A 16 mm cable bundle runs through the middle of a robot joint, past a motor shaft turning at up to 4800 rpm. The cables must never touch it. Design the tube that separates them.

Distances are measured back from the output flange's seat face:
- Output flange: bore 33 mm, 9 mm long. In front of the seat face is a recess 39 mm across and 3 mm deep. The tube turns with this flange, ±170° at up to 350°/s.
- Motor shaft: bore 35 mm, from 11.5 to 137 mm.
- Fixed guide: bore 33 mm, from 141.6 to 144.8 mm.
- It goes in from the front, with no access behind the flange, and must stay put for the joint's life.
- No sharp edge towards the cables. Some grease may be present.

Only the front is reachable, so the tube has to lock itself. I turn it from acetal, which slides dry in the guide, shrugs off grease and is springy enough for a snap fit.

A head 38.4 mm across sits in the recess, flush with its rim. Behind it a 33.04 mm neck is a light press in the 33 mm bore, so tube and flange turn together. A barb of 33.6 mm snaps out behind the flange; passing the bore squeezes it by 0.6 / 33 = 1.8%, which acetal takes once without harm.

The rest is 32.8 mm outside: 1.1 mm clear of the shaft and 0.1 mm a side in the guide, which it passes by 1.2 mm. The bore is 29 mm, which leaves a 1.9 mm wall and ample room round the bundle. Both ends of the bore are chamfered for the cables.

The part in build123d (millimetres):

```python
"""Cable sleeve 32. The output flange's seat face lies at z = 58, and +z points to the front."""

import math
from dataclasses import dataclass
from build123d import *

LEAD_IN = 0.5


@dataclass(frozen=True)
class Drive:
    """A hat strain-wave unit on a frameless motor. z = 0 is the reducer's rear face, +z the output side."""

    size: int
    ring_d: float  # outer ring of the crossed-roller bearing, with the flexspline
    ring_w: float
    ring_pcd: float
    ring_m: int
    ring_screw: int
    spline_d: float  # circular spline, on the inner ring
    width: float
    spline_pcd: float
    spline_screw: int
    spline_pin: tuple  # the diamond pin that clocks the output flange on its pilot
    spline_ring: int  # bore of the O-ring in its face
    cup_d: float
    flange_d: float  # output flange
    flange_t: float
    spigot_d: float
    link_pcd: float  # screws of the next link
    link_m: int
    link_count: int
    link_screw: int
    link_floor: float
    dowel: tuple
    seal_d: float
    housing_d: float  # motor
    housing_flange: float
    plate_m: int
    stator_d: float
    stack: float
    rotor_d: float
    rotor_bore: float
    bearing: tuple  # number, bore, outside
    wave: tuple  # waves and strip of the washer that preloads the bearings
    shaft_bore: float
    shaft_seal: tuple  # bore, outside
    tight: float  # interference of wave generator and brake hub on the shaft
    sleeve: tuple  # outside, bore
    brake: tuple  # outside, thickness, hole circle, screw length
    lead_r: float  # where the motor lead leaves
    lead_bush: int
    lug: tuple  # of the stop, on the output flange: span, outer radius, and bearing from the link's dowel
    watts: int
    torques: tuple  # N m: motor, rated; brake; reducer, rated and peak
    grams: tuple  # reducer, motor, brake, encoder
    ratio: int = 80  # of the set; with its flexspline held it gives one more

    @property
    def gear(self):
        return f"{self.size}" if self.ratio == Drive.ratio else f"{self.size}x{self.ratio}"

    @property
    def pilot_d(self):
        return self.ring_pcd - 2 * self.ring_m - 2

    @property
    def face(self):
        return self.width + self.flange_t

    @property
    def rear(self):
        return -(STACK_START + self.stack + END_TURNS + WINDING_GAP)

    @property
    def back(self):
        return self.rear - END_PLATE_T

    @property
    def brake_rear(self):
        return self.back - self.brake[1]

    @property
    def sleeve_end(self):
        return self.brake_rear - ENCODER_H - 6

    @property
    def plate_pcd(self):
        return (self.housing_d + self.stator_d) / 2

    @property
    def lug_tip(self):
        return self.ring_w + LUG_GAP

    @property
    def earth_r(self):
        return (self.brake[0] + self.housing_d) / 4

    @property
    def encoder_r(self):
        return self.bearing[1] / 2 + 8

    @property
    def disc_r(self):
        return min(self.brake[2] / 2 - 3.5, self.lead_r - 4.5)


LARGE = Drive(size=32, ring_d=142, ring_w=24, ring_pcd=132, ring_m=5, ring_screw=45, spline_d=110, width=42, spline_pcd=100, spline_screw=20, spline_pin=(5, 12), spline_ring=85, cup_d=81,
              flange_d=130, flange_t=16, spigot_d=52, link_pcd=76, link_m=6, link_count=12, link_screw=25, link_floor=12, dowel=(6, 16), seal_d=150,
              housing_d=110, housing_flange=7, plate_m=4, stator_d=94, stack=24, rotor_d=57, rotor_bore=48, bearing=(6808, 40, 52), wave=(4, 0.6), shaft_bore=35, shaft_seal=(38, 48), tight=0.06, sleeve=(33, 29),
              brake=(88, 18, 78, 25), lead_r=41, lead_bush=7, lug=(10, 63, 0), watts=750, torques=(2.4, 5.5, 153, 395), grams=(3100, 850, 560, 60))
STACK_START = 12
END_TURNS = 6
END_PLATE_T = 11
SPIGOT_H = 3
WINDING_GAP = 2
SEAL_RECESS = 7
BARB = 0.3
ENCODER_H = 9
LUG_GAP = 6


def half_section(profile, at=Plane.XY):
    """The sketch of (radius, z) or (radius, z, fillet) corners that is revolved about the z axis of a plane."""
    with BuildSketch() as section:
        Polygon(*[p[:2] for p in profile], align=None)
        for r, z, radius in (p for p in profile if len(p) > 2):
            fillet(section.vertices().sort_by_distance((r, z, 0))[0], radius)
    return at.location * (Plane.XZ.location * section.sketch)


def tube(bore, outside, z0, z1):
    return [(bore / 2, z0), (outside / 2, z0), (outside / 2, z1), (bore / 2, z1)]


def broken(profile, *corners, by=LEAD_IN):
    """The profile with a lead-in chamfer at these corners."""
    out = []
    for k, (r, z) in enumerate(profile):
        if k in corners:
            for other in (profile[k - 1], profile[(k + 1) % len(profile)]):
                share = by / math.dist(other, (r, z))
                out.append((r + (other[0] - r) * share, z + (other[1] - z) * share))
        else:
            out.append((r, z))
    return out


def cable_sleeve_profile(s):
    """It keeps the harness off the fast shaft. It is pressed home once, until its barb snaps behind the output flange."""
    r, bore, head = s.sleeve[0] / 2, s.sleeve[1] / 2, s.face + SPIGOT_H
    behind = s.width + SEAL_RECESS
    return broken([(bore, s.sleeve_end), (r - 0.1, s.sleeve_end), (r - 0.1, behind - 2.5), (r + BARB, behind - 0.8), (r + BARB, s.face), (r + 2.7, s.face), (r + 2.7, head), (bore, head)], 0, 1, 7, by=0.4)


def cable_sleeve_neck(s):
    """The seat between barb and head: diameter, from and to."""
    return s.sleeve[0] + 0.04, s.width + SEAL_RECESS - 0.2, s.face


s = LARGE

d, start, end = cable_sleeve_neck(s)
with BuildPart() as sleeve:
    revolve(half_section(cable_sleeve_profile(s)), Axis.Z)
    revolve(half_section(tube(d, d + 2, start, end)), Axis.Z, mode=Mode.SUBTRACT)

result = sleeve.part
```
